A wheeled stand carries a 24 kg walking exoskeleton on a post. Its base is a welded rectangle, 740 mm wide and 650 mm deep outside. This member forms one of the two 650 mm sides.

- Front and rear members are 40 mm square, with ends mitred at 45°; the corners must close flush.
- A 40 mm square cross member meets the inner face at mid-length.
- Castor plates, 72 mm square, are welded under the corners. The castors' pivots are 574 mm apart along this side.
- Load: up to 350 N down at mid-length.
- The stand is pushed by hand, so weight that does no work is unwelcome here.
- Indoor use, wiped down. 80 a year.

The corners settle the outline: 40 mm square, both ends sawn at 45°, 650 mm long on the outer face and 570 mm on the inner.

That leaves the wall. The load bends the rail by 350 × 574 / 4 = 50 N m. A 40 × 40 × 4 tube has a section modulus of about 6 cm³, so the stress is only 8 N/mm². Solid bar would weigh 7.5 kg; the tube weighs 2.6 kg. A 4 mm wall also welds easily at the mitres.

S235 is cheap, is stocked in this section and welds without preparation. Two saw cuts finish the piece. It has no holes, since everything that meets it is welded on.

The part in CadQuery (millimetres):

```python
"""Side rail."""

import math
import cadquery as cq

TUBE, TUBE_WALL, TUBE_CORNER = 40, 4, 6  # EN 10210 square tube; the two rear members are solid bar, against the robot's overhang
BASE_D = 650

length, mitre = BASE_D - TUBE, 45  # along the middle; a mitred tube is longer at +y


def bar(size, corner):
    return cq.Workplane("XY").box(2 * length, size, size).edges("|X").fillet(corner)


slant = TUBE * math.tan(math.radians(mitre))
cuts = (
    cq.Workplane("XY")
    .polyline([(way * (length / 2 + side * slant), side * TUBE) for way, side in ((-1, -1), (1, -1), (1, 1), (-1, 1))])
    .close()
    .extrude(TUBE, both=True)
)

result = (
    bar(TUBE, TUBE_CORNER)
    .cut(bar(TUBE - 2 * TUBE_WALL, TUBE_CORNER - TUBE_WALL))
    .intersect(cuts)
)
```
